Second lens holder in a high-power microscope objective. It nests in the front cell between a shim and the next lens holder. Positions are behind the shim's rear face.

- Front cell's bore: 10 mm. The lens must be centred in it, with no more than 0.01 mm of play.
- Shim: ring, 7 to 9.8 mm across.
- Next holder: its front face, a ring from 8.3 to 9.6 mm across, lies at 2.0.
- Lens: 5.98 mm diameter, 3.12 mm thick, rear face convex with 3.32 mm radius, its rearmost point at 2.3. It is put in from the front and bonded; it is pushed true while the adhesive is wet, as nothing can be machined afterwards.
- Light still widens as it leaves the lens. Reflections must be suppressed.
- The stack passes on 100 N.
- 20,000 a year.

The outside is 9.99 mm for the 10 mm bore, and the length is the full 2 mm between its neighbours. I turn it from brass C360, finish both faces and blacken it.

The lens drops into a 6 mm seat, which leaves 0.02 mm for adhesive and for pushing it true. It rests on the edge of a 5.7 mm opening. At that diameter its rear face has curved forward 1.62 mm from the rearmost point, so the ledge lies 2.3 - 1.62 = 0.68 mm behind the front face.

Behind a 0.2 mm land the opening flares to 7 mm at the rear, so that the widening light is not clipped. The load passes around the lens: the faces meet the next holder over 18 mm², which is 5.5 MPa at 100 N. A 0.15 mm chamfer leads the lens in, and 0.2 mm chamfers ease the cell into its bore.

The model, in OpenSCAD:

```openscad
// Meniscus cell. Its origin is the middle of its rear face, and up is forward: the shim lies on top, at MENISCUS_L.

$fn = 96;

TIP_Z = 49.2;
EDGE = 0.2;  // broken edges
CELL_PLAY = 0.01;  // off the fine-turned rim of a cell, which is graded to its bore
NEST_BORE = 10;
NEST_FLOOR = 1.7;
SHIM_T = 0.1;
MENISCUS_L = 2;
MENISCUS_SEAT = 6;
MENISCUS_APERTURE = 5.7;
LEDGE_LAND = 0.2;
MENISCUS_FLARE_D = 7;
SEAT_LEAD_IN = 0.15;
MENISCUS = [[-4.18, 0.98, 3.1], [-3.32, 4.1]];  // radius, depth, across
SHIM_Z = TIP_Z - NEST_FLOOR - SHIM_T;
MENISCUS_Z = SHIM_Z - MENISCUS_L;
NEST_D = NEST_BORE - CELL_PLAY;

// How far a lens face lies behind its vertex at diameter d.
function sag(face, d) =
    let (half = (is_undef(face[2]) ? d : min(d, face[2])) / 2)
    face[0] - sign(face[0]) * sqrt(pow(face[0], 2) - pow(half, 2));

// Height in its cell of the ledge on which a lens group rests.
function ledge(group, aperture, cell_z) =
    let (last = group[len(group) - 1])
    round(100 * (TIP_Z - last[1] - sag(last, aperture) - cell_z)) / 100;

MENISCUS_LEDGE = ledge(MENISCUS, MENISCUS_APERTURE, MENISCUS_Z);

module cell(d, length, seat, aperture, ledge_at, flare_d) {
    rotate_extrude()
        polygon([
            // turned rim
            [flare_d / 2, 0],
            [d / 2 - EDGE, 0],
            [d / 2, EDGE],
            [d / 2, length - EDGE],
            [d / 2 - EDGE, length],
            // seat and its lead-in
            [seat / 2 + SEAT_LEAD_IN, length],
            [seat / 2, length - SEAT_LEAD_IN],
            [seat / 2, ledge_at],
            // ledge, and the land above the flare
            [aperture / 2, ledge_at],
            [aperture / 2, ledge_at - LEDGE_LAND]
        ]);
}

cell(NEST_D, MENISCUS_L, MENISCUS_SEAT, MENISCUS_APERTURE, MENISCUS_LEDGE, MENISCUS_FLARE_D);
```
